Body of a slit valve between vacuum chambers 60 mm apart. Origin: slit centre on the transfer chamber's wall; z runs through.
- Slit 50x336.
- Transfer chamber: M8 at x 57, y 0, ±84, ±168; x −109, y ±84, ±168; x 39 and −91, y ±270.
- Process chamber: 10 mm pins at y ±278; claws under a 12 mm flange.
- Gate: 514 long, undersides z 23 and 14.5, opens toward −x until x −91. Its seal pushes 2,400 N on upright walls, x 26 (z 29) and x −28 (z 18.5), sloping 45° from y ±210 to x 0.
- Keepers 40x14.5 on z 32, y 0, ±155; M4 at x 33, 20 apart.
- Claw strips 213x9x8, y ±183.5; M3 at z 53, 76 apart.
- Actuator: 152 wide, seals at x −115; M5 studs y ±57.5, z 13.5/46.5; 5 mm dowels (69, 41), (−69, 19); 26 mm bellows at y ±42, z 30.
1e-9 mbar, 120 °C, 300 yearly.

Chambers and bolts fix the outside, so the real choice is how to reach the seats. I open the process side with a 132 x 520 mm window. It clears the open gate by 1 mm behind and 3 mm at each end, and through it the cutter reaches both upright walls without an undercut. Floors at z 21.5 and 13.5 leave 1.5 and 1.0 mm under the gate.

The material is 6061-T6, milled from plate on the five-axis machine, polished and left bare for the vacuum. Between flanges of 22 and 12 mm the waist is set in by 8 mm, which gives the claws their edge. Bolt heads sink 9 mm, below the face. Around the slit, a groove 2.7 mm deep squeezes a 3.53 mm O-ring by 24% against the chamber wall. Behind the actuator's seal face, a round-ended opening 30 mm high leaves 2 mm above and below the bellows.

The part in CadQuery (millimetres):

```python
"""Body."""

import math
import cadquery as cq

SIDES = (1, -1)
PITCH = {3: 0.5, 4: 0.7, 5: 0.8}

BODY_W, BODY_L, BODY_H, BODY_X0 = 196, 580, 60, -124
BODY_X, BODY_X1 = BODY_X0 + BODY_W / 2, BODY_X0 + BODY_W
BASE_T, FLANGE_T, LIP_T, WAIST, REBATE, EDGE = 22, 12, 4, 8, 9, 0.5
CLAW_RIM, CLAW_W, CLAW_DEEP = 2, 5, 2
WINDOW_W, WINDOW_L, WINDOW_R = 132, 520, 32
WINDOW_X0, WINDOW_X1 = BODY_X - WINDOW_W / 2, BODY_X + WINDOW_W / 2
SLIT_W, SLIT_L, SLIT_R = 50, 336, 3  # slit 300 of SEMI E21.1
FACE_RING, FACE_GROOVE = (61, 351, 12), (4.6, 2.7)  # flange seal: centre line; width and depth
AXIS_Z, LEDGE_Z, BAY_L = BODY_H / 2, 37.3, 153  # the actuator sits in a bay of both flanges
FLOOR_Z, WELL_Z, CORNER_R = 21.5, 13.5, 3  # floors under the gate's plate and rib
SEAT_X, SEAT_Y, SEAT_SLOPE, SEAT_R, SEAT_END_R = 26, 210, 45, 10, 6  # the seat's ends slope in to the slit's centre line
STEP_X = SLIT_W / 2 + 3  # the lower seat is a wall beside the slit
THROAT_H = 30  # opening behind the bonnet
BOLT_D, BOLT_HEAD, BOLT_SINK = 9, 16, 9  # for M8
BOLT_ROW, BOLT_PITCH, BOLT_END = 83, 84, (65, 270)
BOLTS = [(BODY_X + s * BOLT_ROW, k * BOLT_PITCH) for s in SIDES for k in range(-2, 3) if k or s > 0]
BOLTS += [(BODY_X + s * BOLT_END[0], t * BOLT_END[1]) for s in SIDES for t in SIDES]
DOWEL_SEAT = 9.98
DOWEL_L = 16
DOWELS = [(0, s * 278) for s in SIDES]
MARK_X, MARK_Z, MARK_R, MARK_LINE, MARK_DEEP = -1, 9, 4, 1.1, 0.4
SHAFT_Y = 42
KEEPER_L = 40
KEEPER_Z = 32
KEEPER_PITCH = 155
KEEPER_THREAD = 8
KEEPERS = [k * KEEPER_PITCH for k in (-1, 0, 1)]
KEEPER_HOLES = [(SEAT_X + 7, y + s * 10) for y in KEEPERS for s in SIDES]
STRIP_L = 213
STRIP_THREAD = 8
STRIP_Y = (BODY_L - STRIP_L) / 2
STRIP_HOLES = [(5, s * STRIP_Y + k * 76) for s in SIDES for k in (-1, 0, 1)]  # (z, y)
BONNET_THREAD = 12
TIE_RODS = [(t * 16.5, s * 57.5) for t in SIDES for s in SIDES]  # (z, y)
PEG_FIT = 5.03
PEG_DEEP = 8
PEGS = [(s * 11, s * 69) for s in SIDES]  # (z, y)

TOP = cq.Workplane("XY", origin=(0, 0, BODY_H))
KEEPER_SEAT = cq.Workplane("XY", origin=(0, 0, KEEPER_Z))
BONNET_SEAT = cq.Workplane("ZY", origin=(BODY_X0 + REBATE, 0, AXIS_Z))
STRIP_SEAT = cq.Workplane("ZY", origin=(BODY_X0 + REBATE, 0, BODY_H - FLANGE_T))


def band(x0, x1, length, z0, z1, r=0):
    """A block that lies evenly about y = 0, with its upright edges rounded."""
    block = cq.Workplane("XY", origin=((x0 + x1) / 2, 0, z0)).rect(x1 - x0, length).extrude(z1 - z0)
    return block.edges("|Z").fillet(r) if r else block


def seat(x, z0, z1):
    """The room inside a seat line whose straight part lies at x."""
    run = abs(x) / math.tan(math.radians(SEAT_SLOPE))
    half = [(x, SEAT_Y), (0, SEAT_Y + run), (0, WINDOW_L / 2), (WINDOW_X0, WINDOW_L / 2)]
    corners = half + [(px, -py) for px, py in reversed(half)]
    return (
        cq.Workplane("XY", origin=(0, 0, z0))
        .polyline(corners).close().extrude(z1 - z0)
        .edges("|Z and (not (<X or <Y or >Y))").fillet(SEAT_R)
        .edges("|Z and (<Y or >Y) and (not <X)").fillet(SEAT_END_R)
        .edges("|Z and <X").fillet(WINDOW_R)
    )


def face_ring(grow):
    width, length, r = FACE_RING
    return band(-width / 2 - grow, width / 2 + grow, length + 2 * grow, 0, FACE_GROOVE[1], r + grow)


def mark(side):
    """Outer (+1) or inner (-1) triangle of the engraved mark."""
    plane = cq.Plane(origin=(MARK_X, -BODY_L / 2, MARK_Z), xDir=(0, 0, 1), normal=(0, -1, 0))
    return cq.Workplane(plane).polygon(3, 2 * (MARK_R + side * MARK_LINE)).extrude(-MARK_DEEP)


def tapped(part, plane, places, d, depth):
    """Blind tapped holes: the thread, and its core hole two pitches deeper."""
    part = part.copyWorkplane(plane).pushPoints(places).hole(d, depth)
    core = round(d - PITCH[d], 1)
    return part.copyWorkplane(plane).pushPoints(places).hole(core, depth + 2 * PITCH[d])


# flanges and waist
body = band(BODY_X0, BODY_X1, BODY_L, 0, BASE_T).edges().chamfer(EDGE)
body = body.union(band(BODY_X0, BODY_X1, BODY_L, BODY_H - FLANGE_T, BODY_H).edges().chamfer(EDGE))
body = body.union(band(BODY_X0 + WAIST, BODY_X1 - WAIST, BODY_L - 2 * WAIST, BASE_T, BODY_H - FLANGE_T))

body = body.cut(band(BODY_X1 - CLAW_RIM - CLAW_W, BODY_X1 - CLAW_RIM, BODY_L,
                     BODY_H - FLANGE_T, BODY_H - FLANGE_T + CLAW_DEEP))
body = body.cut(band(BODY_X0, BODY_X0 + REBATE, BODY_L, BODY_H - FLANGE_T, BODY_H - LIP_T))  # for the claw strips
body = body.cut(band(BODY_X0, BODY_X0 + REBATE, BAY_L, 0, BODY_H))

# window, seats and slit
body = body.cut(band(WINDOW_X0, WINDOW_X1, WINDOW_L, LEDGE_Z, BODY_H, WINDOW_R))
body = body.cut(seat(SEAT_X, FLOOR_Z, LEDGE_Z))
body = body.cut(seat(-STEP_X, WELL_Z, FLOOR_Z))
body = body.cut(band(-SLIT_W / 2, SLIT_W / 2, SLIT_L, 0, FLOOR_Z, SLIT_R))
for y in KEEPERS:
    keeper_seat = band(SEAT_X - 5, WINDOW_X1, KEEPER_L + 1, KEEPER_Z, LEDGE_Z, CORNER_R)
    body = body.cut(keeper_seat.translate((0, y, 0)))

# groove for the flange seal
body = body.cut(face_ring(FACE_GROOVE[0] / 2).cut(face_ring(-FACE_GROOVE[0] / 2)))

throat = (
    cq.Workplane("YZ", origin=(BODY_X0, 0, AXIS_Z))
    .slot2D(2 * SHAFT_Y + THROAT_H, THROAT_H)
    .extrude(WINDOW_X0 - BODY_X0)
)
body = body.cut(throat)

body = body.cut(mark(1).edges("|Y").fillet(MARK_LINE / 2).cut(mark(-1)))

# holes
body = body.copyWorkplane(TOP).pushPoints(BOLTS).cboreHole(BOLT_D, BOLT_HEAD, BOLT_SINK)
body = body.copyWorkplane(BONNET_SEAT).pushPoints(PEGS).hole(PEG_FIT, PEG_DEEP)
body = body.copyWorkplane(TOP).pushPoints(DOWELS).hole(DOWEL_SEAT, DOWEL_L / 2)
body = tapped(body, BONNET_SEAT, TIE_RODS, 5, BONNET_THREAD + 1.5)
body = tapped(body, STRIP_SEAT, STRIP_HOLES, 3, STRIP_THREAD)
body = tapped(body, KEEPER_SEAT, KEEPER_HOLES, 4, KEEPER_THREAD)

result = body
```
